Two nozzles let metered acid fall into a reservoir that stands on a scale. Nothing rigid may bridge the gap.

- Datum: underside of the PTFE metering block, z downward. Its port is G1/4, threaded 12 deep, with a 10 mm drilling behind.
- The reservoir's lid lies at z 32 and must not be touched.
- A soft bellows closes the gap. Its cuff, 12 mm inside and 7 long, slips over the nozzle from below, with its upper end at z 4.
- Flow up to 6 L/min, at no pressure behind the valve. Hydrofluoric, hydrochloric and sulphuric acid, peroxide and ammonia, up to 60 °C; no metal, and no seal ring in the liquid.
- 40 a year.

PTFE withstands every liquid on the list and seals face to face on the block without a ring. The part is round, so it is turned from rod: thread and bore first, then the tip.

A G1/4 stub 10 long screws into the 12 deep port, so it can't bottom. A 2 mm relief behind the thread lets the collar meet the block. The collar is 20 across and 4 thick; it covers the port's edge and gives the bellows' cuff its stop at z 4.

The tip is 12 across, to suit the cuff, and 8 long, so it fills the 7 mm cuff and stands 1 proud for the drops to fall clear. It ends at z 12, which leaves 20 mm of air above the lid.

The 8 mm bore runs straight through. At 6 L/min the liquid moves at 2 m/s, and the tip keeps a 2 mm wall.

CAD program (OpenSCAD, mm):

```openscad
// Nozzle.

$fn = 96;

G14 = [13.16, 1.337];  // diameter, pitch
RELIEF = 2;  // width of the undercut behind small threads
NOZZLE_BORE = 8;
NOZZLE_D = 12;
NOZZLE_L = 12;
NOZZLE_COLLAR = 4;
CHAMFER = 1;

// The undercut in which an outside thread ends.
function relief_d(thread) = round(10 * (thread[0] - 1.4 * thread[1])) / 10;

// A closed outline of [diameter, z], revolved about the z axis.
module turned(outline) {
    rotate_extrude()
        polygon([for (p = outline) [p[0] / 2, p[1]]]);
}

turned([
    [NOZZLE_BORE, -10],
    [G14[0] - 2 * CHAMFER, -10],
    [G14[0], -10 + CHAMFER],
    [G14[0], -RELIEF],
    [relief_d(G14), -RELIEF],
    [relief_d(G14), 0],
    [20, 0],
    [20, NOZZLE_COLLAR],
    [NOZZLE_D, NOZZLE_COLLAR],
    [NOZZLE_D, NOZZLE_L],
    [NOZZLE_BORE, NOZZLE_L]
]);
```
